- Job: carries the torque of a robot's base motor to a large gear beside it. The motor stands upright, shaft down.
- Datum: the motor's mounting face; depths run down from it.
- Rotor: socket of 28 mm bore, from 4 mm below the face to 36 mm above it, with a keyway for an 8 × 7 × 25 key centred 15 mm above.
- Bearing: one 6009 (45 × 75 × 16), 94 to 110 mm down. Its outer ring rests on a shoulder at 110, above a 66 mm hole; it goes in together with motor and pinion.
- Driven gear: module 2, 130 teeth, 20°, axis 150 mm away, face 126 to 150 mm down.
- Load: 69 N m at peak, reversing, up to 3,500 rpm. No play may develop at the rotor.
- Runs in oil. 400 a year.

The centre distance leaves 20 teeth: (20 + 130) × 2 / 2 = 150 mm. They are hobbed on a turned shaft of 16MnCr5, which is then case-hardened for the reversing tooth load and ground on its bearing seat and stub.

The tooth tips measure 44 mm, so the bearing slides over them on to its 45 mm seat and stops against a 52 mm collar. Between teeth and bearing a 34 mm neck lies just below the 35 mm root circle and lets the hob run out. The tooth force is 69 / 0.020 / cos 20° = 3.7 kN. On a lever of 28 mm it bends that neck with 27 MPa.

The stub is 0.04 mm larger than the socket and is shrunk in, so reversals can't work it loose. The key is a second safeguard. The teeth are 26 mm long and cover the gear's 24 mm face.

The model, in CadQuery:

```python
"""A1 pinion."""

import math
import cadquery as cq

TIGHT = 0.04
SNUG = 0.01
MODULE = 2
A1_BEARING = -110
BIG_KEY = (8, 7, 25, 4)  # DIN 6885: wide, high, long, depth of the seat
A1_PINION_TEETH = 20
STUB = 28 + TIGHT  # keyed, and shrunk into the rotors: chilled in liquid nitrogen, they drop into the warmed sockets
A1_PINION = (-152, (44, -126), (34, A1_BEARING), (45 + SNUG, -94), (52, -88), (34, -4), (STUB, 34))
STUB_KEY = 15
BACKLASH = 0.12


def polar(r, angle):
    return r * math.cos(math.radians(angle)), r * math.sin(math.radians(angle))


def contour(steps, edge=0.5):
    """(radius, z) points of the steps (z0, (d, z1), (d, z2), ...), with every outer edge chamfered."""
    start, *rows = steps
    points = []
    for k, (d, end) in enumerate(rows):
        r = d / 2
        first = k == 0 or d - rows[k - 1][0] > 2 * edge
        last = k == len(rows) - 1 or d - rows[k + 1][0] > 2 * edge
        points += [(r - edge, start), (r, start + edge)] if first else [(r, start)]
        points += [(r, end - edge), (r - edge, end)] if last else [(r, end)]
        start = end
    return points


def draw_gear(sketch, module, teeth, backlash=BACKLASH):
    """An involute spur gear of 20 degrees, with a tooth on +x."""
    pitch = module * teeth / 2
    base, root, tip = pitch * math.cos(math.radians(20)), pitch - 1.25 * module, pitch + module

    def roll(r):
        angle = math.acos(min(base / r, 1))
        return math.degrees(math.tan(angle) - angle)

    half = 90 / teeth - math.degrees(backlash / 2 / pitch) + roll(pitch)
    radii = (root, base, (base + tip) / 2, tip)
    for k in range(teeth):
        mid = 360 * k / teeth
        up, down = ([polar(r, mid + way * (half - roll(r))) for r in radii] for way in (-1, 1))
        sketch = sketch.lineTo(*up[0]) if k else sketch.moveTo(*up[0])
        sketch = (
            sketch.lineTo(*up[1])
            .threePointArc(up[2], up[3])
            .lineTo(*down[3])
            .threePointArc(down[2], down[1])
            .lineTo(*down[0])
        )
    return sketch.close()


# turned body
start, end = A1_PINION[0], A1_PINION[-1][1]
body = (
    cq.Workplane("XZ")
    .polyline([(0, start), *contour(A1_PINION), (0, end)])
    .close()
    .revolve(360, (0, 0, 0), (0, 1, 0))
)

# tooth gaps
blank = cq.Workplane("XY", origin=(0, 0, start)).circle(MODULE * (A1_PINION_TEETH / 2 + 1) + 0.5)
gaps = draw_gear(blank, MODULE, A1_PINION_TEETH).extrude(A1_PINION[1][1] - start)

# key seat
wide, _, long, depth = BIG_KEY
key_seat = (
    cq.Workplane("XY")
    .box(depth + 0.1, wide, long, centered=(False, True, True))
    .edges("|X")
    .fillet(wide / 2 - 0.01)
    .translate((round(STUB) / 2 - depth, 0, STUB_KEY))
)

result = body.cut(gaps).cut(key_seat)
```
